At the front of a wheelchair's left armrest sits a small open box with a lamp and a USB socket. It needs a lid that a mechanic can lift off. Sizes run forward from the box's rear face and up from its underside.

- The box is 79.5 long and 50 wide, with its rim 31 up. Its front corners have a radius of 21.
- Side screws, 2.9 mm tapping, enter through the box's walls at 21.5 and 51.5, 19 up. The walls' inner faces there are 20.9 from the middle.
- The USB socket fills 35 to 62 forward, 9 either side, up to 24. Leads run above it.
- The arm pad behind is 42 high with a 7 mm edge; the lid should carry on its line.
- A forearm rests on it: 100 N. A rider who gets up pushes on it with one hand: 750 N.
- Sun and rain. 3,000 a year.

To carry on the pad's line, the lid is a shallow cap from the rim at 31 up to 42 mm, with the same 7 mm edge and the box's own outline. Its sides are 2.5 mm of ASA, and its top is 4 mm, thickened inward. Spread over the top, 100 N is 0.025 MPa, which gives roughly 0.75 × 0.025 × (45 / 4)² = 2.4 MPa across the width. The hand's 750 N is 0.19 MPa and gives 0.75 × 0.19 × (45 / 4)² = 18 MPa. ASA yields at about 40. A top of 2.5 mm, like the sides, would reach 46 MPa under the hand and yield.

PC-ABS is stronger and yields at about 50 MPa, but the sun fades it and makes it brittle. The lid is therefore moulded in ASA, which stands up to sun and rain.

Four tabs reach down inside the box, to 14 mm above its underside. Each is about 6 mm square and ends about 0.2 mm short of the wall, so the lid drops in freely. The screws come in from the side, and no head shows where the arm rests. Their 2.3 mm pilot holes are drilled in a jig, because a cross hole would need a slide in the mould. Solid tabs would leave sink marks in the top. Each is cored from below with a 3 mm pin, up to the top's underside; the screw bites in about 1.5 mm of wall on either side of the core.

The tabs stay more than 14 mm from the middle, clear of the socket.

The part in build123d (millimetres):

```python
"""Lamp lid, moulded in ASA. X = 264.5 is the rear face of its box, the pod; Y = 0 is the box's middle and Z = 0 its underside."""

import math
from collections import namedtuple
from build123d import *

def eye(at, r):
    """In an outline: a round lug about a point. The other entries are corners: x, y, radius."""
    return at[0], at[1], r, "eye"


def box(x0, x1, y0, y1, r, r_end=None):
    return [(x0, y0, r), (x1, y0, r_end or r), (x1, y1, r_end or r), (x0, y1, r)]


def slot(a, b, width):
    return [eye(a, width / 2), eye(b, width / 2)]


DRAFT = 1.5
RIB = 3
SKIN = 2.5  # mouldings
ARM_HALF, ARM_SEAM, ARM_TOP = 25, 31, 42
BEAM_U, CONTROL_U, LAMP_U = (0, 264), (264.5, 430), (264.5, 344)
TABS = {BEAM_U: (100, 254), CONTROL_U: (298, 403), LAMP_U: (286, 316)}  # side screws that hold pad and lids
TAB_Z = 19
CUT = Mode.SUBTRACT
LEAD = 0.5
REAM_PAST = 1  # drill and reamer run this far past a reamed hole's depth
PITCH = {3: 0.5, 4: 0.7, 5: 0.8, 6: 1, 8: 1.25, 10: 1.5, 12: 1.75}  # ISO metric coarse
Bore = namedtuple("Bore", "at along d depth kind sink", defaults=("drill", 0))  # kind: drill, ream or tap; sink: diameter of the countersink


def outline(points, inset=0.0, z=0.0):
    """A closed wire of lines and tangent arcs through points, anticlockwise, moved in by inset."""
    lines = []
    for a, b in zip(points, points[1:] + points[:1]):
        ra, rb = (p[2] if len(p) > 3 else 0 for p in (a, b))
        span = Vector(b[0] - a[0], b[1] - a[1])
        way = span.normalized().rotate(Axis.Z, -math.degrees(math.asin((rb - ra) / span.length)))
        left = Vector(-way.Y, way.X)
        lines.append((Vector(a[0], a[1], z) + left * (inset - ra), way, left))
    corners = []
    for p, (p0, way0, left0), (p1, way1, left1) in zip(points, lines[-1:] + lines, lines):
        turn = math.atan2(way0.cross(way1).Z, way0.dot(way1))
        if len(p) > 3:
            r, centre = p[2] - inset, Vector(p[0], p[1], z)
            turn = turn % math.tau if r > 0 else -(-turn % math.tau)
        elif not (p[2] or inset):
            r, centre = 0, Vector(p[0], p[1], z)
        else:
            r = math.copysign(max(p[2] - inset * math.copysign(1, turn), 0.4), turn) if p[2] else 0
            centre = p0 + left0 * r + way0 * ((p1 + left1 * r - p0 - left0 * r).dot(left1) / way0.dot(left1))
        corners.append([centre - side * r for side in (left0, left0.rotate(Axis.Z, math.degrees(turn) / 2), left1)])
    edges = []
    for arc, following, (_, way, _) in zip(corners, corners[1:] + corners[:1], lines):
        assert (following[0] - arc[2]).dot(way) > 0, f"radii too large near {arc[2]}"
        if (arc[2] - arc[0]).length > 1e-6:
            edges.append(Edge.make_three_point_arc(*arc))
        edges.append(Edge.make_line(arc[2], following[0]))
    return Wire(edges)


def slab(points, z0, z1, inset=0.0, edge=0.0, draft=DRAFT):
    """The outline drawn from z0 to z1, narrowing by the draft, with the edge at z1 rounded."""
    lean = abs(z1 - z0) * math.tan(math.radians(draft))
    if not draft:
        solid = Solid.extrude(Face(outline(points, inset, z0)), (0, 0, z1 - z0))
    else:
        solid = Solid.make_loft([outline(points, inset, z0), outline(points, inset + lean, z1)], ruled=True)
    return solid.fillet(edge, solid.edges().filter_by_position(Axis.Z, z1 - 0.01, z1 + 0.01)) if edge else solid


def turned(profile, at=(0, 0), angle=360):
    """A profile of (radius, z) or (radius, z, corner radius) turned about the upright through at."""
    wire = outline([(*p, 0)[:3] for p in profile]).moved(Location(Plane.XZ))
    return Solid.revolve(Face(wire), angle, Axis.Z).moved(Pos(*at))


def rib(a, b, z0, z1, thickness=RIB):
    return slab(slot(a, b, thickness), z0, z1, draft=1)


def seat(d, mouth, shoulder, inside=True):
    """What the lathe takes off a cast bore or spigot, with its lead-in."""
    way, side = math.copysign(1, shoulder - mouth), 1 if inside else -1
    r, air = d / 2, d / 2 - 2 * side
    return turned([(air, mouth), (r + LEAD * side, mouth), (r, mouth + LEAD * way), (r, shoulder), (air, shoulder)])


def bore_shape(h):
    """What drill, reamer and tap take away; a thread is drawn at its major diameter."""
    r, lead = h.d / 2, max(h.sink - h.d, 0) / 2
    drill, full = r - PITCH[h.d] / 2 if h.kind == "tap" else r, h.depth + REAM_PAST * (h.kind == "ream")
    end = full + (2.5 * PITCH[h.d] if h.kind == "tap" else 0)
    profile = [(0, 0), (r + lead, 0), *[(r, lead)] * (lead > 0), (r, full), *[(drill, full), (drill, end)] * (end > full), (0, end + 0.6 * drill)]
    return turned(profile).moved(Location(Plane(h.at, z_dir=h.along)))


def drill(bores):
    add([bore_shape(h) for h in bores], mode=CUT)


def arm_slab(span, z0, z1, inset, edge):
    """Beam and pod run on as one shape; each ends flat where it faces the other."""
    rear, front = (span[0], span[1] + 50) if span == BEAM_U else (span[0] - 50, span[1])
    near = (span[0] - 50, span[1]) if span == BEAM_U else (span[0], span[1] + 50)
    whole = slab(box(rear, front, -ARM_HALF, ARM_HALF, 13, 21), z0, z1, inset, edge)
    return whole.intersect(slab(box(*near, -50, 50, 5), z0, z1, inset)).solids()[0]


TAB_FACE, TAB_T = 20.8, 6
TOP_T, TAB_CORE = 4, 3  # the top takes the push of a hand; cored tabs leave no sink marks in it


def tab_bores(span, d, y):
    return [Bore((u, way * y, TAB_Z), (0, -way, 0), d, 7) for u in TABS[span] for way in (1, -1)]


def tab_cores(span):
    """Core pins that stand in the tabs from below, up to the top's underside."""
    low, high, r = TAB_Z - 5, ARM_TOP - TOP_T, TAB_CORE / 2
    profile = [(0, low), (r, low), (r - (high - low) * math.tan(math.radians(0.5)), high), (0, high)]
    return [turned(profile, (u, way * (TAB_FACE - TAB_T / 2 - 0.1))) for u in TABS[span] for way in (1, -1)]


def lid(span, rim=ARM_SEAM):
    """A pad or lid, with four tabs that reach down inside the trough."""
    with BuildPart() as cover:
        add(arm_slab(span, rim, ARM_TOP, 0, 7))
        webs = [rib((u, -30), (u, 30), ARM_TOP, ARM_SEAM + 0.5, 2.4) for u in range(20, 240, 20) if span == BEAM_U]
        hollow = arm_slab(span, rim, ARM_TOP - TOP_T, SKIN, 7 - SKIN)
        add(hollow.cut(*webs) if webs else hollow, mode=CUT)
        add([slab(box(u - 3, u + 3, *sorted((way * (TAB_FACE - TAB_T - 0.2), way * (TAB_FACE + 0.05))), 1), ARM_TOP - 2.2, TAB_Z - 5, draft=0.55) for u in TABS[span] for way in (1, -1)])
        add(tab_cores(span), mode=CUT)
    return cover.part


def pad_bores(span):
    return tab_bores(span, 2.3, TAB_FACE + 0.4)


blank = lid(LAMP_U)
bores = pad_bores(LAMP_U)
seats = ()

with BuildPart() as piece:
    add(blank)
    if seats:
        add([seat(*s) for s in seats], mode=CUT)
    if bores:
        drill(bores)

result = piece.part
```
